- Closes the opening between two side skirts at either end of a transport robot. One pattern must serve both ends.
- Datum: middle of the lower edge, on the plane of the skirts' inner faces; z up.
- The skirts are 131 mm high and end at y = ±61. Along top and bottom they have inward lips, whose bends end 3 mm from the edges.
- M6 screws come through the skirts at y = ±70, z = 18.5 and 113.5.
- At the rear, two round-ended plastic liners for charger blades, 104 x 10 mm, pass through at z = 26 and 51.5. They belong to a contact block, which the panel carries on two M5 weld studs at y = ±27, z = 38.75. At the front, air should enter.
- It moves with the skirts, up to 5 mm, when they touch something at docking speed.
- Visible; dry indoor use.
- 120 a year.

A visible cover with one fold is laser and brake work: 1.5 mm DC01, powder coated.

The middle is 120 mm wide, which leaves 1 mm to each skirt. To reach the screws at ±70, the panel carries ears behind the skirts, 166 mm over both. The ears stop 5 mm short of top and bottom and so clear the bends of the skirts' lips. Their 8.7 mm holes take M6 clinch nuts, since 1.5 mm sheet is too thin to tap and nobody can reach a loose nut behind it.

The top edge is turned in by 13 mm. Without this, it would be a bare sheet edge between the skirts, easy to bend.

Two slots of 104.6 x 10.6 mm give the liners 0.3 mm all round. That is enough, since their block moves with the panel. Its two studs, not drawn here, are welded to the rear panel's inner face, midway between the slots, before coating. At the front the same slots are air vents, so a single cutting pattern does for both ends.

The part in FreeCAD (millimetres):

```python
"""End panel. Origin: the middle of the lower outer edge; +x points into the robot. At the front its slots are vents"""

import math
import FreeCAD as App
import Part
from FreeCAD import Vector

SIDES = (-1, 1)  # right, left
SKIRT_Z = 25
SKIRT_H = 131
SKIRT_T = 1.5
SKIRT_OPENING = 122  # between the two skirts at each end
PANEL_SCREW_Y, PANEL_SCREW_ZS = 70, (43.5, 138.5)
END_W, END_LIP, END_R = SKIRT_OPENING - 2, 13, 3
EAR_W, EAR_INSET, CLINCH_D = 166, 5, 8.7  # ears behind the skirts, with M6 clinch nuts
DOCK_SLOT, DOCK_ZS = (100, 6), (51, 76.5)
LINER = 2
LINER_PLAY = 0.3


def bent_section(lip, height, thickness, radius):
    """The section of a bent sheet: an upright with a lip at its top. radius is that of the inside of the bend."""
    y = -END_W / 2
    outer = radius + thickness
    cx, cz = outer, height - outer
    d = math.sqrt(0.5)
    p1 = Vector(lip, y, height)
    p2 = Vector(cx, y, height)
    p3 = Vector(0, y, cz)
    p4 = Vector(0, y, 0)
    p5 = Vector(thickness, y, 0)
    p6 = Vector(thickness, y, cz)
    p7 = Vector(cx, y, height - thickness)
    p8 = Vector(lip, y, height - thickness)
    return Part.Face(Part.Wire([
        Part.LineSegment(p1, p2).toShape(),
        Part.Arc(p2, Vector(cx - outer * d, y, cz + outer * d), p3).toShape(),
        Part.LineSegment(p3, p4).toShape(),
        Part.LineSegment(p4, p5).toShape(),
        Part.LineSegment(p5, p6).toShape(),
        Part.Arc(p6, Vector(cx - radius * d, y, cz + radius * d), p7).toShape(),
        Part.LineSegment(p7, p8).toShape(),
        Part.LineSegment(p8, p1).toShape(),
    ]))


def slot(width, height, z):
    """A slot along y through the sheet, with its middle at z."""
    r = height / 2
    y = width / 2 - r
    a, b = Vector(0, -y, z - r), Vector(0, y, z - r)
    c, d = Vector(0, y, z + r), Vector(0, -y, z + r)
    wire = Part.Wire([
        Part.LineSegment(a, b).toShape(),
        Part.Arc(b, Vector(0, y + r, z), c).toShape(),
        Part.LineSegment(c, d).toShape(),
        Part.Arc(d, Vector(0, -y - r, z), a).toShape(),
    ])
    return Part.Face(wire).extrude(Vector(SKIRT_T, 0, 0))


panel = bent_section(END_LIP, SKIRT_H, SKIRT_T, END_R).extrude(Vector(0, END_W, 0))

ears = Part.makeBox(SKIRT_T, EAR_W, SKIRT_H - 2 * EAR_INSET, Vector(0, -EAR_W / 2, EAR_INSET))
ears = ears.makeFillet(3, [e for e in ears.Edges if e.BoundBox.YLength < 0.01 and e.BoundBox.ZLength < 0.01])
panel = panel.fuse(ears).removeSplitter()

cuts = [slot(*(size + 2 * (LINER + LINER_PLAY) for size in DOCK_SLOT), z - SKIRT_Z) for z in DOCK_ZS]
cuts += [
    Part.makeCylinder(CLINCH_D / 2, SKIRT_T, Vector(0, side * PANEL_SCREW_Y, z - SKIRT_Z), Vector(1, 0, 0))
    for side in SIDES
    for z in PANEL_SCREW_ZS
]
panel = panel.cut(cuts)

result = panel
Part.show(result)
```
